This part carries the head and both arms of a 1.6 m robot, 150 a year. Datum: neck axis and the part's top level. The neck's bearing housing, 45 mm round, hangs through the top, with four M4 screws on a 28 mm radius; its servo shaft stands 45.2 mm behind. An 8 mm stop pin on the head sweeps 63 degrees each way from straight ahead, at radius 40 mm. The shoulder axes lie 38 mm lower, in the neck's plane. Each arm's bearing housing has a 34 mm pilot, a flange face 143 mm from the middle and four M4 screws on a 22.5 mm radius; a 6 mm pin on the arm sweeps 61 degrees each way from a downward middle, at radius 31 mm. Two legs meet the top from below, with M5 screws 90 mm out and 16 mm ahead and behind. The arms' turning hubs start at 154.5 mm. Screen, speakers and limit switches also hang here. A stay of the chest shell lies on the outside of each ear, held by one M4 screw level with the shoulder axis and 33 mm ahead of it. Visitors may jerk an arm sideways with 200 N, 193 mm under its shoulder axis.

Three axes must keep their places to each other, so I cut all their seats in one blank: 5 mm S235, laser cut, with an ear bent down at each end, then drilled, tapped and zinc plated.

The ears' outer faces are 148 mm from the middle, which puts the inner faces at 143 mm for the housings and leaves 6.5 mm to the turning hubs. Each ear is 76 mm wide and reaches 50 mm below the shoulder axis, enough to close the stop slot with 15 mm of metal under it.

The 200 N jerk bends the ear and the top beside it, up to 231 mm above the hand: 46 N m on 76 x 5²/6 = 317 mm³ is 146 MPa, against a yield of 235.

Curved slots for the arm and neck pins are the hard stops, so no separate stop blocks are needed. Between the legs the top widens to 115 mm, to take the servo's window behind the neck and the tapped holes for screen and speakers.

The model, in build123d:

```python
"""Shoulder beam. About the neck's axis, at its height in the robot."""

import math
from build123d import *

SIDES = (1, -1)


def corners(x, y):
    return [(a * x, b * y) for a in SIDES for b in SIDES]


def on_circle(radius, *degrees):
    return [(radius * math.cos(math.radians(a)), radius * math.sin(math.radians(a))) for a in degrees]


SHOULDER_Z = 1341
ARM_RANGE, NECK_RANGE = (-20, 90), (-60, 60)  # back to forward, right to left
CLEAR = {3: 3.4, 4: 4.5, 5: 5.5, 6: 6.6, 8: 9}  # clearance holes; a hole of the thread's own size is tapped
STAY_SCREW_Y = -33
BEAM_T, BEAM_X, BEAM_W, BEAM_TOP, BEAM_DROP = 5, 148, 76, 1379, 50
BEAM_DECK = (92, -52, 63)  # half length, front and back of the wide middle
WORM_TOP_SCREWS = [(90, y) for y in (16, -16)]
HOUSING_PILOT = 34
HOUSING_SCREWS = on_circle(22.5, 45, 135, 225, 315)
STOP_R = 31
STOP_PIN = 6
ARM_OVERRUN = 6
NECK_OVERRUN = 3
LIMIT_TURN = 64
LIMIT_POST_L = 10
LIMIT_SCREWS = [(14, 0), (22, 0)]
LIMIT_X = BEAM_X - BEAM_T - LIMIT_POST_L
NECK_HOUSING_D = 45
NECK_SCREWS = on_circle(28, 45, 135, 225, 315)
GEAR_MODULE = 1
GEAR_TEETH = 60
PINION_TEETH = 30
SERVO_Y = GEAR_MODULE * (GEAR_TEETH + PINION_TEETH) / 2 + 0.2  # with room for the play of the servo on its screws
SERVO_BOX = (40.4, 20)
SERVO_MID = -10.1
SERVO_SCREWS = [(SERVO_MID + x, y) for x, y in corners(24.75, 5)]
NECK_STOP_R, NECK_STOP_D = 40, 8
CRADLE_SCREWS, SPEAKER_BRACKET_SCREWS = [(x, -41) for x in (62, -62)], [(x, 53) for x in (70, -70)]


def rounded(corners):
    """A face from corners (x, y, radius)."""
    face = Face(Wire.make_polygon([c[:2] for c in corners]))
    for x, y, r in corners:
        if r:
            face = face.fillet_2d(r, [face.vertices().sort_by_distance((x, y, 0))[0]])
    return face if face.normal_at().Z > 0 else -face


def folded(path, thickness, radius):
    """The section of a bent sheet. path is one of its faces; the metal lies to the left of it."""
    spots = [Vector(*p) for p in path]
    lefts = [(b - a).normalized().rotate(Axis.Z, 90) for a, b in zip(spots, spots[1:])]
    near, far = [], []
    for spot, a, b in zip(spots, lefts[:1] + lefts, lefts + lefts[-1:]):
        turn, other = round(a.cross(b).Z, 6), spot + (a + b) * (thickness / (1 + a.dot(b)))
        near.append((spot.X, spot.Y, turn and radius + thickness * (turn > 0)))
        far.append((other.X, other.Y, turn and radius + thickness * (turn < 0)))
    return rounded(near + far[::-1])


def limit_switch_plane(side, end):
    """The sensing spot of a switch, on the stop pin's circle; z points away from the pin, and x runs down to the screws."""
    out = Vector(0, 0, -1).rotate(Axis.X, end * LIMIT_TURN)
    return Plane(Vector(side * LIMIT_X, 0, SHOULDER_Z) + out * STOP_R, x_dir=(0, 0, -1), z_dir=(-side, 0, 0))


def stop_arc(radius, span, overrun):
    """The way of a stop pin through a joint's range and a little more, about -y."""
    swing = (span[1] - span[0]) / 2 + overrun
    return Edge.make_three_point_arc(*on_circle(radius, -90 - swing, -90, -90 + swing))


(length, front, back), half, low = BEAM_DECK, BEAM_W / 2, SHOULDER_Z - BEAM_DROP
deck = [(length, back, 8), (length + 24, half, 0), (length + 24, -half, 0), (length, front, 8)]
with BuildPart() as beam:
    extrude(Plane.XZ * folded([(BEAM_X, low), (BEAM_X, BEAM_TOP), (-BEAM_X, BEAM_TOP), (-BEAM_X, low)], BEAM_T, BEAM_T), half, both=True)
    fillet(beam.edges().filter_by(Axis.X).group_by(Axis.Z)[0], 8)
    extrude(Pos(0, 0, BEAM_TOP) * rounded(deck + [(-x, y, r) for x, y, r in deck[::-1]]), -BEAM_T)
    with BuildSketch(Plane.XY.offset(BEAM_TOP)):
        Circle(NECK_HOUSING_D / 2 + 0.15)
        SlotArc(stop_arc(NECK_STOP_R, NECK_RANGE, NECK_OVERRUN), NECK_STOP_D + 2)
        with Locations((SERVO_MID, SERVO_Y)):
            RectangleRounded(SERVO_BOX[0] + 0.8, SERVO_BOX[1] + 0.8, 1)
        with Locations([(x, SERVO_Y + y) for x, y in SERVO_SCREWS]):
            Circle(3 / 2)
        with Locations(CRADLE_SCREWS + SPEAKER_BRACKET_SCREWS):
            Circle(4 / 2)
        with Locations(NECK_SCREWS):
            Circle(CLEAR[4] / 2)
        with Locations([(side * x, y) for side in SIDES for x, y in WORM_TOP_SCREWS]):
            Circle(CLEAR[5] / 2)
    extrude(amount=-BEAM_T, mode=Mode.SUBTRACT)
    with BuildSketch(Plane.YZ):  # both ears
        with Locations((0, SHOULDER_Z)):
            Circle(HOUSING_PILOT / 2 + 0.15)
            SlotArc(stop_arc(STOP_R, ARM_RANGE, ARM_OVERRUN), STOP_PIN + 1)
            with Locations(HOUSING_SCREWS):
                Circle(CLEAR[4] / 2)
            with Locations((STAY_SCREW_Y, 0)):
                Circle(4 / 2)
        with Locations([tuple(limit_switch_plane(1, end).from_local_coords(spot))[1:] for end in SIDES for spot in LIMIT_SCREWS]):
            Circle(3 / 2)
    extrude(amount=BEAM_X, both=True, mode=Mode.SUBTRACT)

result = beam.part
```
